This is the air cylinder's body on a small power clamp, bolted behind the clamp's head. Datum: bore axis at the mounting face; depths run backwards, in mm.
- Head: M4 threads on 42 × 22. Room: 60 × 36 across, 95 long.
- Piston: 25 bore, 10 long, front face travelling from 13.6 to 55.6; its seal sits 7 behind that face. A 2 mm rubber ring, 18.5 inside, cushions the rear end.
- Rod guide fills the mouth: 26 diameter to depth 11, nose to 12.5, with an O-ring at 9. Its 27.8 collar lies at 5.5 to 7, held by two M4 screws with 7 mm heads at (9.7, 13.5) and (−9.7, −13.5).
- Two G1/8 ports, 8.5 of thread, each in a 15 mm flat, both reachable from behind.
- Plug for a drilled air passage: one 4.5 mm ball, pressed in.
- Air at 6 bar, possibly unlubricated. Seals must cross no sharp edge.
- 600 a year.

Separate tube, flange and end cap would need two more seals and tie rods. I mill everything from one piece of 6061-T6 and bore it blind to 67.6 mm. Anodising gives the seals a hard surface in dry air.

The body is 30 × 34 mm, so the side wall is 2.5 mm beside the 25 mm bore: plenty for 6 bar, too thin for a port thread. Both ports therefore go into the 11.9 mm solid end. One opens through a 5 mm hole inside the rubber ring. The other leads through a 2.5 mm drilling into a 4.3 mm passage along one corner, and a shallow cut joins that to the mouth. The passage is drilled from the mounting face, so its first 5 mm are bored to 4.45 mm for the ball that plugs it; without the ball, the rod side leaks.

The mouth is relieved to 26 mm down to 13.7 mm, and 20° cones lead the seals in. The piston's seal stops at 20.6 mm, so it never meets the air inlet. Slots open to the flange's sides take the guide screws' heads.

The model, in build123d:

```python
"""Barrel."""

from functools import cache
from math import atan2, copysign, cos, degrees, radians, sin, sqrt, tan
from build123d import *

PITCH = {4: 0.7, 5: 0.8}
CLEAR = {4: 4.5, 5: 5.5}
RUN_OUT = 2  # pitches that a blind hole is drilled past its thread
MOUTH = 0.5  # by which a thread's countersink is wider than the thread
POINT = 140  # angle of a drill's point
CRANK = 18
LINK = 19
ROD_Y = 19
OPENING = 105
HALF = 17
HEAD_END = -67
BORE, BARREL_L, BARREL_W, BARREL_R = 25, 79.5, 30, 2
FLANGE_W, FLANGE_T, NOTCH_W, NOTCH_R = 52, 8, 11, 2.5
FLANGE_HOLES = (42, 22)
KEEPER_AT, KEEPER_SLOT, KEEPER_DEPTH, KEEPER_THREAD = (9.7, 13.5), 8.4, 5.5, 9.5
COLLAR_T = 1.5
COLLAR_SEAT_D = 28
RELIEF_D, RELIEF_DEPTH = 26, 13.7  # takes the rod guide, and lets the piston's seal pass the air inlet untouched
RAMP_ANGLE, RELIEF_MOUTH_D = 20, 26.7  # cones that lead the seals into the relief and into the bore
BARREL_EDGE = 0.2
PORT_D = 9.728
PORT_CORE = 8.8
PORT_THREAD = 8.5
PORT_DEPTH = 10
PORT_CLOSE, PORT_OPEN, INLET_D = (-4, 5), (7.2, -9.2), 5
RISER_D, RISER_OFFSET, RISER_DEPTH = 2.5, 3.1, 33  # from the opening port's floor, past the bore, into the passage
PASSAGE_AT, PASSAGE_D, PASSAGE_DEPTH = (11, -13), 4.3, 50
BALL_SEAT_D = 4.45
BALL_SEAT_L = 5
SCALLOP_D, SCALLOP_W, SCALLOP_Z, SCALLOP_REACH = 16, 2.5, -13.5, 16  # joins the passage to the relief
ROD_L = 62.5
PISTON_L = 10
PISTON_RECESS = 1.5
BUMPER_T = 2
CLEVIS_TAIL = 38


def polar(r, angle, about=(0, 0)):
    return about[0] + r * cos(radians(angle)), about[1] + r * sin(radians(angle))


def heading(a, b):
    return degrees(atan2(b[1] - a[1], b[0] - a[0]))


def roller_x(arm_angle):
    """How far the pin in the piston rod's fork lies ahead of the pivot of the clamp's arm, at an angle of the arm; negative is behind."""
    x, y = polar(CRANK, arm_angle)
    return x - sqrt(LINK**2 - (ROD_Y - y) ** 2)


OPEN_X = roller_x(OPENING)
PISTON_BACK = CLEVIS_TAIL + ROD_L - PISTON_RECESS
BORE_DEPTH = HEAD_END - OPEN_X + PISTON_BACK + PISTON_L + BUMPER_T
COLLAR_DEPTH = KEEPER_DEPTH + COLLAR_T
KEEPERS = [KEEPER_AT, (-KEEPER_AT[0], -KEEPER_AT[1])]
SCALLOP_AT = polar(SCALLOP_REACH - SCALLOP_D / 2, heading((0, 0), PASSAGE_AT))
RISER_AT = polar(RISER_OFFSET, heading((0, 0), PORT_OPEN), PORT_OPEN)
RAMPS = [  # (diameter, z) of each cone's wide and narrow end
    ((wide, -depth), (narrow, -depth - (wide - narrow) / 2 / tan(radians(RAMP_ANGLE))))
    for wide, narrow, depth in ((RELIEF_MOUTH_D, RELIEF_D, COLLAR_DEPTH), (RELIEF_D, BORE, RELIEF_DEPTH))
]
UP = (Align.CENTER, Align.CENTER, Align.MIN)


def turned(*points, mode=Mode.ADD):
    """Revolves an outline of (diameter, z) about z; a third number chamfers that corner."""
    with BuildSketch(Plane.XZ, mode=Mode.PRIVATE) as section:
        with BuildLine():
            Polyline([(d / 2, z) for d, z, *_ in points], close=True)
        make_face()
        for d, z, *size in points:
            if size:
                chamfer(section.vertices().sort_by_distance((d / 2, z, 0))[0], size[0])
    return revolve(section.sketch, Axis.Z, mode=mode)


def drilled(d, depth):
    """The room of a blind hole, with the drill's point, down from z = 0."""
    with BuildPart(mode=Mode.PRIVATE) as hole:
        turned((0, 0), (d, 0), (d, -depth), (0, -depth - d / 2 / tan(radians(POINT / 2))))
    return hole.part


@cache
def tapped(d, depth):
    """The room of a blind metric thread with its countersink and tap drill, down from z = 0."""
    with BuildPart(mode=Mode.PRIVATE) as hole:
        turned((0, 0), (d + MOUTH, 0), (d, -MOUTH / 2), (d, -depth), (0, -depth))
        add(drilled(d - PITCH[d], depth + RUN_OUT * PITCH[d]))
    return hole.part


def facing(point, normal):
    return Location(Plane(point, z_dir=normal))


def flange_outline():
    with BuildSketch(mode=Mode.PRIVATE) as flange:
        Rectangle(FLANGE_W, 2 * HALF)
        with GridLocations(BARREL_W + FLANGE_W, 0, 2, 1):
            RectangleRounded(FLANGE_W, NOTCH_W, NOTCH_R, mode=Mode.SUBTRACT)
    return flange.sketch


def keeper_slots():
    with BuildSketch(mode=Mode.PRIVATE) as slots:
        for x, y in KEEPERS:
            SlotCenterPoint((x, y + copysign(KEEPER_SLOT / 2, y)), (x, y), KEEPER_SLOT)
    return slots.sketch


with BuildPart() as barrel:
    extrude(flange_outline(), -FLANGE_T)
    with BuildSketch(Plane.XY.offset(-FLANGE_T)):
        RectangleRounded(BARREL_W, 2 * HALF, BARREL_R)
    extrude(amount=FLANGE_T - BARREL_L)
    chamfer(barrel.edges().group_by(Axis.Z)[0], BARREL_EDGE)
    with GridLocations(*FLANGE_HOLES, 2, 2):
        Hole(CLEAR[4] / 2, FLANGE_T)
    # Blind bore, behind the seat of the guide's collar and the relief
    turned((0, 0), (COLLAR_SEAT_D, 0), (COLLAR_SEAT_D, -COLLAR_DEPTH), *RAMPS[0], *RAMPS[1], (BORE, -BORE_DEPTH), (0, -BORE_DEPTH), mode=Mode.SUBTRACT)
    extrude(keeper_slots(), KEEPER_DEPTH, dir=(0, 0, -1), mode=Mode.SUBTRACT)
    with Locations([(*at, -KEEPER_DEPTH) for at in KEEPERS]):
        add(tapped(4, KEEPER_THREAD), mode=Mode.SUBTRACT)
    # Both ports lie in the solid end; one opens under the piston, the other leads along a corner to the rod side
    with Locations([(*at, -BARREL_L) for at in (PORT_CLOSE, PORT_OPEN)]):
        Cylinder(PORT_D / 2, PORT_THREAD, align=UP, mode=Mode.SUBTRACT)
        Cylinder(PORT_CORE / 2, PORT_DEPTH, align=UP, mode=Mode.SUBTRACT)
    with Locations(PORT_CLOSE):
        Hole(INLET_D / 2, BARREL_L)
    with Locations(facing((*RISER_AT, -BARREL_L), (0, 0, -1))):
        add(drilled(RISER_D, RISER_DEPTH), mode=Mode.SUBTRACT)
    with Locations(PASSAGE_AT):
        add(drilled(PASSAGE_D, PASSAGE_DEPTH), mode=Mode.SUBTRACT)
        Hole(BALL_SEAT_D / 2, BALL_SEAT_L)
    with Locations((*SCALLOP_AT, SCALLOP_Z)):
        Cylinder(SCALLOP_D / 2, SCALLOP_W, align=UP, mode=Mode.SUBTRACT)

result = barrel.part
```
